A pool robot hangs from its handle by two pins, one in each side, and the handle swings on them. The handle stands askew, so each pin leans 4.3° along its slot. Distances are from the robot's middle plane, those of pin, sleeve and leg along the pin's own line. The pin is held behind a wall with a 17 mm slot from 192 to 195.5, along which it must slide; behind the wall is a channel 20.3 wide. A locking sleeve bored 10.5 slides on it between 195.8 and 206.8. The handle's leg then has a 10.25 mm hole from 206.8 to 214.4 and an 8.25 mm one to its end at 217.3, where an M4 large washer and a 3.5 mm thread-forming screw keep it on. Each pin lifts 125 N, always wet with pool water. The yearly need is 60,000.

The pin has to slide, act as a hinge and carry bending, all without grease in chlorinated water. Acetal does that and doesn't rust, and injection moulding gives every step at once. Chlorine slowly embrittles acetal, though, so it should be a copolymer, and pins that have soaked long in pool water must be loaded before the choice is final.

A 20 mm head stays behind the wall and a 16.7 mm collar runs in the slot. Both clear as the pin leans: the head's front edge reaches 191.6 × cos 4.3° + 10 × sin 4.3° = 191.8, short of the wall at 192, and the collar's reaches 195.2 × cos 4.3° + 8.3 × sin 4.3° = 195.3, short of 195.5. The handle turns on a 10 mm shank. Its load acts about 15 mm outside the collar, where the shank is hollow, 10.2 by 4.6: 125 × 15 / 100 = 19 MPa, less than a third of acetal's yield. But a sharp corner where the shank meets the collar could treble that to about 57 MPa, close to yield. The corner therefore has a 0.5 mm radius: it ends short of the sleeve and keeps the peak to about 19 × 2 = 38 MPa.

An 8 mm nose ends at 217.5, 0.2 beyond the leg. The washer therefore clamps on the pin, and the handle stays free to swing.

Nothing backs the pin's head, and a pin round throughout would turn with the screw as that is driven, while the driver pushed it inward. The shank therefore has two flats 8 mm apart, from 203 to 206.8 only, formed by two slides in the mould. A spanner 3 mm thick then fits in the 3.8 mm between the resting sleeve and the leg. The flats keep the pin from turning, and their outer ends rest on the spanner, which rests on the sleeve. The shank stays round where the handle turns on it. Where the flats begin, 8 mm from the load, it bears 125 × 8 / 83 = 12 MPa, or 36 MPa if their corners treble that.

The back is cored out under the head and up the shank, so that the thick middle doesn't sink. The mould parts at the head's rim. It is gated on the head's flat back, a ring 3.8 mm wide, for the head has only 0.15 mm a side in its channel, and a stub on the rim itself would rub.

The part in build123d (millimetres):

```python
"""Handle pin. Its head lies behind the slotted wall, its collar runs in the slot, and the handle turns on its shank. It is drawn about z, which is the distance from the robot's middle plane along the pin's own line."""

import math
from build123d import *

DRAFT = 1
LONG_DRAFT = 0.6  # the screw's deep hole
UP = (Align.CENTER, Align.CENTER, Align.MIN)
PILOT = {2.9: 2.3, 3.5: 2.8, 4.2: 3.3}  # thread-forming screws
SLOT_W = 17
SLOT_TEETH_Y = 195.5
PIN_D, PIN_NOSE_D, PIN_HEAD_D, PIN_HEAD_Y, PIN_SHOULDER_Y, PIN_END_Y = 10, 8, 20, 191.6, 214.3, 217.5
PIN_ROOT_R, PIN_FLATS, PIN_FLATS_Y = 0.5, 8, (203, 206.8)  # the flats lie between the resting sleeve and the leg


def lean(depth, draft=DRAFT):
    return abs(depth) * math.tan(math.radians(draft))


def outline(plane, *runs):
    """A closed sketch: a pair is a corner, a list of pairs is a smooth curve."""
    ends = [(run[0], run[-1]) if isinstance(run, list) else (run, run) for run in runs]
    with BuildSketch(plane) as sketch:
        with BuildLine():
            for run, (_, last), (first, _) in zip(runs, ends, ends[1:] + ends[:1]):
                if isinstance(run, list):
                    Spline(*run)
                if math.dist(last, first) > 1e-6:
                    Line(last, first)
        make_face()
    return sketch.sketch


def turned(*corners, mode=Mode.ADD):
    """Revolves an outline of (radius, z) about z."""
    revolve(outline(Plane.XZ, *corners), Axis.Z, mode=mode)


def boss(places, d, height, draft=DRAFT, mode=Mode.ADD):
    """Round posts that narrow as they rise from each place."""
    with Locations(*places):
        if draft:
            Cone(d / 2, d / 2 - lean(height, draft), height, align=UP, mode=mode)
        else:
            Cylinder(d / 2, height, align=UP, mode=mode)


def bore(places, d, depth, draft=0):
    boss(places, d, depth, draft, Mode.SUBTRACT)


def pilot(places, screw, depth):
    """Drafted holes for thread-forming screws."""
    bore(places, PILOT[screw] + 0.15, depth, LONG_DRAFT)


def hanging(*points):
    """Places from which a feature grows downward."""
    return [Plane(p, x_dir=(1, 0, 0), z_dir=(0, 0, -1)) for p in points]


back, collar, head, r, nose = PIN_HEAD_Y - 2.6, SLOT_TEETH_Y - 0.3, PIN_HEAD_D / 2, PIN_D / 2, PIN_NOSE_D / 2
with BuildPart() as pin:
    turned((5.7, back), (head - 0.5, back), (head, back + 0.6), (head - 0.05, PIN_HEAD_Y), (SLOT_W / 2 - 0.15, PIN_HEAD_Y), (SLOT_W / 2 - 0.2, collar), (r + 0.1, collar), (r - 0.08, PIN_SHOULDER_Y - 0.4),
           (r - 0.5, PIN_SHOULDER_Y), (nose, PIN_SHOULDER_Y), (nose, PIN_END_Y - 0.4), (nose - 0.4, PIN_END_Y), (0, PIN_END_Y), (0, PIN_END_Y - 15), (2.1, PIN_END_Y - 15), (2.3, collar - 2.6), (5.6, collar - 2.6))
    fillet(pin.edges().filter_by(GeomType.CIRCLE).filter_by_position(Axis.Z, collar - 0.01, collar + 0.01).sort_by(SortBy.RADIUS)[0], PIN_ROOT_R)  # where the shank is bent most
    (inner, outer), flat = PIN_FLATS_Y, PIN_FLATS / 2
    for way in (1, -1):  # for a spanner that holds the pin while its screw is driven
        extrude(outline(Plane.XZ, (way * flat, inner), (way * (flat + 2), inner - lean(2)), (way * (flat + 2), outer + lean(2)), (way * flat, outer)), r, both=True, mode=Mode.SUBTRACT)
    pilot(hanging((0, 0, PIN_END_Y)), 3.5, 13)

result = pin.part
```
